Around a robot's joint runs a gap with bolt heads in it. A soft rubber band covers the gap from outside and needs something behind it, or it will sag onto the bolts.
- The gap is 4.5 mm high, between a plate 84.6 mm across and a face that covers at least 81 to 86 mm.
- The bolt heads' corners reach a radius of 41.04 mm.
- The band lies at 84.6 mm diameter.
- In two of the three places the housing turns against the plate at up to 180°/s. No lubricant.
- It is fitted after the joint has been bolted together, and must come out again for service.
- 6,000 a year.

Between the bolts and the band there are only 1.26 mm, so the ring is 1 mm thick: 84.6 mm outside and 82.6 inside. That clears the bolt heads by about 0.26 mm.

It rubs dry on the housing at π × 84.6 × 0.5 = 133 mm/s, which is easy work for PTFE. A height of 4.35 mm leaves 0.15 mm of play, so it is trapped but never clamped.

The joint is already closed when the ring goes in, so it is slit, 1.5 mm wide, and opened round the joint. Even bent straight, a 1 mm wall strains only about 1.2%, and it springs back. PTFE can't be injection moulded like common plastics, so the ring is turned from tube, parted off and slit.

CAD program (CadQuery, mm):

```python
"""Large slide ring."""

import cadquery as cq

RUBBER_T, SLIDE_T, SLIDE_SLIT, RING_PLAY = 1.2, 1, 1.5, 0.15

ring, gap, plate_t = 87, 7.5, 3
plate_d = ring - 2 * RUBBER_T


def make_ring(inside, outside, height):
    return cq.Workplane("XY").circle(outside / 2).circle(inside / 2).extrude(height)


slit = cq.Workplane("XY").center(plate_d / 2, 0).rect(6, SLIDE_SLIT).extrude(gap)

result = make_ring(plate_d - 2 * SLIDE_T, plate_d, gap - plate_t - RING_PLAY).cut(slit)
```
